Close the end of a monitor's aiming motor housing, please. We build 240 housings a year.

The motor sits in a ribbed aluminium cover, 98 long. Its outline is a 76 mm square with corners cut off by 12, and its bore is 62. Four 5.6 holes run the cover's full length on a 54 mm square. They lead to M5 threads, 12 deep, in the gearbox housing behind it. The motor ends 18 short of the cover's open end, so nothing inside touches the lid.

The same screws should hold lid and cover. The joint is bedded in sealant and must keep out hose jets and powder. The housing swings about beside the barrel, where people grab it and hoses knock it.

The lid clamps the cover as well as closing it, so it must stay flat between four screws. It is milled from 8 mm 6061 plate, the cover's own kind of metal, and painted. At this number a casting die isn't worth its cost.

The outline repeats the cover's: 76 across with 12 mm corners, so no edge stands out to catch a hose.

The four holes are 5.5 on the 54 square. Counterbores of 9.5, 5 deep, sink each head flush, out of harm's way, and leave 3 mm under it. An M5×110 screw then reaches 110 − 98 − 3 = 9 mm into the thread, nearly twice its diameter, and doesn't bottom in the 12.

The outer face carries four shallow panels and a disc, 1.5 deep. Under them 6.5 mm remains.

CAD program (CadQuery, mm):

```python
"""Motor lid."""

import cadquery as cq

COVER_W = 76
COVER_CORNER = 12
LID_T = 8
TIE_PITCH = 54
PANEL_DEPTH = 1.5

panels = (
    cq.Workplane("XY", origin=(0, 0, LID_T - PANEL_DEPTH))
    .circle(31)
    .circle(18)
    .extrude(PANEL_DEPTH)
    .cut(cq.Workplane("XY").box(COVER_W, 4, 4 * LID_T))
    .cut(cq.Workplane("XY").box(4, COVER_W, 4 * LID_T))
    .edges("|Z")
    .fillet(3.5)
)

result = (
    cq.Workplane("XY")
    .box(COVER_W, COVER_W, LID_T, centered=(True, True, False))
    .edges("|Z")
    .chamfer(COVER_CORNER)
    .faces(">Z")
    .workplane(origin=(0, 0, LID_T))
    .rect(TIE_PITCH, TIE_PITCH, forConstruction=True)
    .vertices()
    .cboreHole(5.5, 9.5, 5)
    .faces(">Z")
    .workplane(origin=(0, 0, LID_T))
    .circle(14)
    .cutBlind(-PANEL_DEPTH)
    .cut(panels)
)
```
